Inside a toy's plastic gearbox, a contact pin must bring motor current to a plug from above or from below. The case splits at mid-height, which is the datum. On the pin's axis each half has a 2.6 mm hole, ending near the split in a flat seat 0.85 mm from the datum, where it is countersunk to 3.3 mm. Each seat is the end of a boss, 4.7 mm across there; between the case's walls there is room for 7 mm round the axis at the split. Outward, each hole opens into a plug socket whose floor is 6.5 mm from the datum and whose mouth is at 15 mm.

The plug's spring fork is made for a 2.5 mm pin and wants 5 mm of it above the socket's floor. Children push and pull plugs with up to 30 N. One motor wire, 0.8 mm over its insulation, joins the pin near the split. Current is 0.3 A walking and about 1 A stalled. The case is ABS and mustn't be heated. Yearly need: 40,000.

Both plugs want the same thing, so the pin is symmetrical: 6.5 + 5 = 11.5 mm to each side, 23 mm in all. Its tips stay 3.5 mm inside the sockets' mouths.

Brass conducts, solders and upsets well. At this number the pin is cold headed from wire with little waste. The heading dies can't form the groove round its collar, so that is turned in afterwards. Then the pin is nickel plated for the sliding contact. Both ends have 0.4 mm chamfers to open the fork.

A collar in the middle, 4.5 mm across and 1.6 mm thick, is trapped between the two seats with 0.1 mm of play. It takes the plug's push and pull: 30 N on the ring outside the 3.3 mm countersink, 7.4 mm², is about 4 MPa on the plastic.

The wire is wound into a groove round the collar, 0.6 mm wide and 0.3 mm deep, and soldered before the pin goes into the case. The ABS never meets the iron, and the collar's faces stay free to seat.

CAD program (CadQuery, mm):

```python
"""Motor terminal. Its wire is wound into the collar's groove and soldered before the pin goes into the case."""

import cadquery as cq

CELL = 10  # one socket to a cell
WALL = 1.5
SOCKET_DEPTH = CELL - WALL
LEAD_IN = 0.4
CASE_HALF_HIGH = 15
TERMINAL_D, COLLAR_D, COLLAR, TERMINAL_PROUD = 2.5, 4.5, 1.6, 5
SOLDER_GROOVE_D, SOLDER_GROOVE = 3.9, 0.6  # round the collar of the motor's pins


def headed_pin(below, above):
    """Brass pin with a collar about z = 0."""
    pin = (
        cq.Workplane("XY", origin=(0, 0, -below))
        .circle(TERMINAL_D / 2)
        .extrude(below + above)
        .faces("<Z or >Z")
        .edges()
        .chamfer(LEAD_IN)
    )
    collar = cq.Workplane("XY").circle(COLLAR_D / 2).extrude(COLLAR / 2, both=True)
    return pin.union(collar)


MOTOR_PIN_REACH = CASE_HALF_HIGH - SOCKET_DEPTH + TERMINAL_PROUD

groove = (
    cq.Workplane("XY")
    .circle(COLLAR_D)
    .circle(SOLDER_GROOVE_D / 2)
    .extrude(SOLDER_GROOVE / 2, both=True)
)

result = headed_pin(MOTOR_PIN_REACH, MOTOR_PIN_REACH).cut(groove)
```
